A 0.45 kg zoom camera has to be mounted at the front of a sheet-metal pod on an outdoor vehicle, so that camera and window come off together from outside. The pod's wall has a 112 mm port and four M4 nuts, 104 mm apart across and 108 mm up and down, centred on the lens, with a 1 mm rubber gasket in front of the wall; the camera has a 75.6 mm barrel, which reaches 7.5 mm ahead of its 108 mm flange, and a window ring of 112 mm is drawn against it from behind by four M3 screws on a 100 mm circle. Around the lens there is room for 170 x 134 mm, and sixty are needed a year.

One flat plate can hold both: the camera behind, the window ring in front, with the same M3 screws to hold them together. I cut it by laser from 8 mm 6061-T6 and machine the lens seat and the screw holes.

The thickness follows the barrel, which then ends 0.5 mm below the front face, behind the window. It also lets the M4 heads sink 4.4 mm, out of the way, with 3.6 mm of metal left under them.

The plate measures 146 x 130 mm. That covers the port and leaves a band outside the M4 screws for the gasket. The 76 mm hole centres the barrel with 0.4 mm of play.

The M4 holes lie outside the 112 mm ring, so a key reaches them with the window in place. Four screws then free plate, camera and window as one unit.

CAD program (OpenSCAD, mm):

```openscad
// Camera plate.

$fn = 96;

LENS_D = 76;
FACE = [146, 130];
FACE_T = 8;
FACE_R = 5;
FACE_SCREWS = [104, 108];
FACE_SINK = [8, 4.4];
BEZEL_PCD = 100;
CLEAR = [[3, 3.4], [4, 4.5], [5, 5.5], [6, 6.6], [8, 9], [10, 11]];
SIDES = [-1, 1];
eps = 0.01;

function polar(radius, angle) = [radius * cos(angle), radius * sin(angle)];

function circle_of(pcd, count, start = 0) =
    [for (k = [0 : count - 1]) polar(pcd / 2, start + k * 360 / count)];

function corners(size) =
    [for (sx = SIDES, sy = SIDES) [sx * size[0] / 2, sy * size[1] / 2]];

BEZEL_HOLES = circle_of(BEZEL_PCD, 4);

module rounded_rectangle(size, r) {
    offset(r = r)
        square([size[0] - 2 * r, size[1] - 2 * r], center = true);
}

module hole(d) {
    translate([0, 0, -eps])
        cylinder(d = d, h = FACE_T + 2 * eps);
}

module counterbore_hole(d, sink_d, sink_depth) {
    hole(d);
    translate([0, 0, FACE_T - sink_depth])
        cylinder(d = sink_d, h = sink_depth + eps);
}

module plate() {
    difference() {
        linear_extrude(FACE_T)
            rounded_rectangle(FACE, FACE_R);
        hole(LENS_D, $fn = 192);
        for (p = BEZEL_HOLES)
            translate(p)
                hole(lookup(3, CLEAR));
        for (p = corners(FACE_SCREWS))
            translate(p)
                counterbore_hole(lookup(4, CLEAR), FACE_SINK[0], FACE_SINK[1]);
    }
}

plate();
```
